A 1.1 kg foam drone lands on its belly, on grass and stubble, sinking at up to 2 m/s. Bare foam would wear through, so it needs a wearing surface.

Positions are mm behind the nose tip and below the body's mid plane.
- It follows the belly, which lies 32.5 below at 81 back, 37 at 113, 39.5 at 145, 39.9 from 178 to 210, 39.8 at 245, 38 at 280 and 34 at 306. At 42 mm to either side the belly is about 1 mm higher.
- A camera lens, 36 mm wide, looks down at 268 back; an optical sensor of 12 mm at 170 back. Both are on the centreline.
- Ground contact reaches from about 80 to 300 back.
- Full sun, 0 to 40 °C. Every gram counts.
- 1,500 a year.

The skid must resist abrasion, follow a shallow double curve and weigh little. The foam behind it takes the blow, so it needs no stiffness of its own.

- **Process:** a thin sheet is formed over a copy of the belly. Injection moulding so large and thin a shell would need high pressure and a dearer mould.
- **Material:** ASA, which stands sunlight and can be glued.
- **Thickness:** 0.4 mm. Over 84 x 228 mm, less the two openings, that is about 7.1 cm³, or 8 g.
- **Outline:** a plain rectangle in plan, from 78 to 306 mm back and 42 mm to each side. It covers the contact length and stays where the belly is nearly flat across, so the sheet hardly stretches and is cut with straight edges.
- **Openings:** 40 mm for the lens and 14 mm for the sensor, 2 mm and 1 mm clear all round. They are punched in a jig after forming, as a drill would tear so thin a sheet.

The part in CadQuery (millimetres):

```python
"""Belly skid."""

from math import cos, pi, radians, sin, tan
import cadquery as cq

POD_ROWS = [(-0.5, 1.5, 1.2, -1.2, 2, 0.3, 0.3, 0), (-6, 14, 7, -6.5, 2, 1, 1, 0), (-14, 30, 13, -12, 2.1, 2, 2, 0), (-30, 50, 21, -19, 2.3, 3, 3, 0),
            (-54, 70, 29.5, -26.5, 2.7, 3, 3, 0), (-81, 84, 36, -32.5, 3, 3, 3, 0), (-113, 87, 40, -37, 3.4, 9, 8, 2), (-145, 85, 42, -39.5, 3.8, 16, 12, 6),
            (-178, 80, 42.5, -39.9, 4, 19, 14, 8), (-210, 74, 42, -39.9, 4, 19, 15, 8), (-245, 73, 41, -39.8, 3.9, 17, 15, 8), (-280, 75, 38, -38, 3.8, 14, 13, 8),
            (-306, 74, 34, -34, 3.6, 12, 12, 9), (-328, 69, 26, -27, 3.2, 10, 10, 10), (-346, 63, 16, -17, 2.9, 6, 6, 10), (-362, 55, 8, -8.5, 2.7, 3, 3, 9),
            (-376, 46, 2.5, -2.5, 2.6, 1, 1, 8)]
POD_POINTS = 9
KEEL, KEEL_END = 8, -81  # the crease along the top of the nose: the slope of its flanks, and where it has run out
SKID, SKID_T = (-42, 42, -306, -78), 0.4
CAMERA_Y = -268
LENS_D = 36
SENSOR_LENS = 12
STACK_Y = -170


def bspline(poles):
    """A clamped, uniform cubic B-spline with these poles, drawn through its points at the knots."""
    p = [cq.Vector(*pole) for pole in poles]
    spans = len(p) - 3
    points = [
        p[0],
        p[1] * (1 / 4) + p[2] * (7 / 12) + p[3] * (1 / 6),
        *((p[i] + p[i + 1] * 4 + p[i + 2]) * (1 / 6) for i in range(2, spans - 1)),
        p[-4] * (1 / 6) + p[-3] * (7 / 12) + p[-2] * (1 / 4),
        p[-1],
    ]
    tangents = [(p[1] - p[0]) * 3, (p[-1] - p[-2]) * 3]
    return cq.Edge.makeSpline(points, tangents=tangents, parameters=[float(i) for i in range(spans + 1)], scale=False)


def pod_section(y, width, top, belly, full, foot_up, foot_down, blend):
    """The pod across y: a full crown and belly, whose walls run out into the wing."""
    def quarter(high, foot, way):
        turns = [pi / 2 * k / POD_POINTS for k in range(1, POD_POINTS)]
        reach = [(abs(cos(t)) ** full + abs(sin(t)) ** full) ** (-1 / full) for t in turns]
        crown = [(width * r * sin(t), foot + (high - foot) * r * cos(t)) for t, r in zip(turns, reach)]
        return [(x, way * z) for x, z in (*crown, (width + blend * 0.15, foot), (width + blend, foot * 0.75), (width + blend * 1.3, foot * 0.35))]

    def keeled(x, z):
        return x, z + tan(radians(KEEL)) * max(1 - (y / KEEL_END) ** 4, 0) * width / 4 * max(1 - 2 * x / width, 0) ** 2

    half = [*quarter(-belly, foot_down, -1), *(keeled(*p) for p in (*reversed(quarter(top, foot_up, 1)), (width / 40, top)))]
    half = [(half[0][0] / 2, belly), *half]
    poles = [(x, y, z) for x, z in ((0, belly), *half, keeled(0, top), *((-x, z) for x, z in reversed(half)), (0, belly))]
    return cq.Wire.assembleEdges([bspline(poles)])


def make_pod():
    return cq.Workplane(obj=cq.Solid.makeLoft([pod_section(*row) for row in POD_ROWS]))


SKID_HOLES = [(CAMERA_Y, LENS_D + 4), (STACK_Y, SENSOR_LENS + 2)]


def make_skid():
    pod = make_pod()
    outline = (
        cq.Workplane("XY", origin=(0, 0, -15))
        .moveTo(0, (SKID[2] + SKID[3]) / 2)
        .rect(SKID[1] - SKID[0], SKID[3] - SKID[2])
    )
    for y, d in SKID_HOLES:
        outline = outline.moveTo(0, y).circle(d / 2)
    return outline.extrude(-35).intersect(pod.translate((0, 0, -SKID_T))).cut(pod)


result = make_skid()
```
